The front of a machine cabinet has a wide opening. This part covers the strip between its left edge and the left end cover, and ties the front skin to the frame.

Measured from the opening's left edge, the front face and the floor:
- The end cover begins 145 to the left. The strip runs from 105 high up to a roof cap whose underside is at 1,587.
- A 20 mm side plate has its inner face 3 to the left and its front edge 45 back. It has M8 threads 65 back, at heights 450, 800, 850, 1,290 and 1,530, and M5 threads for a safety switch at 915 and 955. All screws come from the opening's side.
- The base crosses 3 behind the front face, from 230 to 330 high, and reaches 123 to the left. On it, flat against the side plate's inner face, lies a 40 mm square bar that begins 20 back; its top is at 370.
- The end cover's lock, 70 back and 847.5 high, turns a cam behind the strip's outer edge, which must hold it. The cam's holding face is 139.7 to the left, and its tip comes forward to 22 back.
- It is in full view; 60 a year.

One sheet can be both cover and tie. I bend 3 mm DC01 into a front face 143 wide with a return at each edge, which leaves 2 mm to the end cover.

The inner return is 85 deep and lies flat on the side plate's inner face, overlapping it by 40. The five M8 screws pass through it in the middle of that overlap, and two 5.5 mm holes let the switch's screws through. The outer return is 40 deep; it stiffens the free edge and hides the cut. It also holds the end cover shut: the lock's cam reaches 18 behind it, with 0.3 between them.

The base beam and the bar on it would foul the inner return, so that return ends at 375, 5 above the bar. The front face runs on down to 105. A 3 mm slot separates the two, so the bend ends cleanly.

The post is laser cut, bent and powder coated. No screw shows from the front.

The model, in CadQuery:

```python
"""Front left post."""

import cadquery as cq

CLEAR = {3: 3.4, 4: 4.5, 5: 5.5, 6: 6.6, 8: 9, 10: 11, 12: 13.5}
BOTTOM = 105
TOP = 1590
POST_IN, POST_OUT = 1472, 1615
FRAME_T = 3
RETURN_IN, RETURN_OUT, RETURN_Z = 85, 40, 375  # returns of the posts
RELIEF = 3
TIE_Y = 65  # line of the screws that tie the skin to the side plates
POST_TIE_Z, RAIL_TIE_Z, HEADER_TIE_Z = 450, (800, 850), (1290, 1530)
INTERLOCK_Z = (915, 955)

w, t = POST_OUT - POST_IN, FRAME_T
ties = [POST_TIE_Z, *RAIL_TIE_Z, *HEADER_TIE_Z]

base = cq.Workplane("XY", origin=(0, 0, BOTTOM))

# Section of a bent sheet: inside radii t, outside radii 2 * t
post = (
    base.moveTo(0, RETURN_IN)
    .lineTo(0, 2 * t)
    .tangentArcPoint((2 * t, 0), relative=False)
    .lineTo(w - 2 * t, 0)
    .tangentArcPoint((w, 2 * t), relative=False)
    .lineTo(w, RETURN_OUT)
    .lineTo(w - t, RETURN_OUT)
    .lineTo(w - t, 2 * t)
    .tangentArcPoint((w - 2 * t, t), relative=False)
    .lineTo(2 * t, t)
    .tangentArcPoint((t, 2 * t), relative=False)
    .lineTo(t, RETURN_IN)
    .close()
    .extrude(TOP - t - BOTTOM)
)

post = post.cut(base.box(2 * t + RELIEF, RETURN_IN, RETURN_Z - BOTTOM, centered=False, combine=False))
post = post.union(base.box(2 * t + RELIEF, t, RETURN_Z - RELIEF - BOTTOM, centered=False, combine=False))

post = post.cut(cq.Workplane("YZ").pushPoints([(TIE_Y, z) for z in ties]).circle(CLEAR[8] / 2).extrude(t))
post = post.cut(cq.Workplane("YZ").pushPoints([(TIE_Y, z) for z in INTERLOCK_Z]).circle(CLEAR[5] / 2).extrude(t))

result = post.mirror("YZ")
```
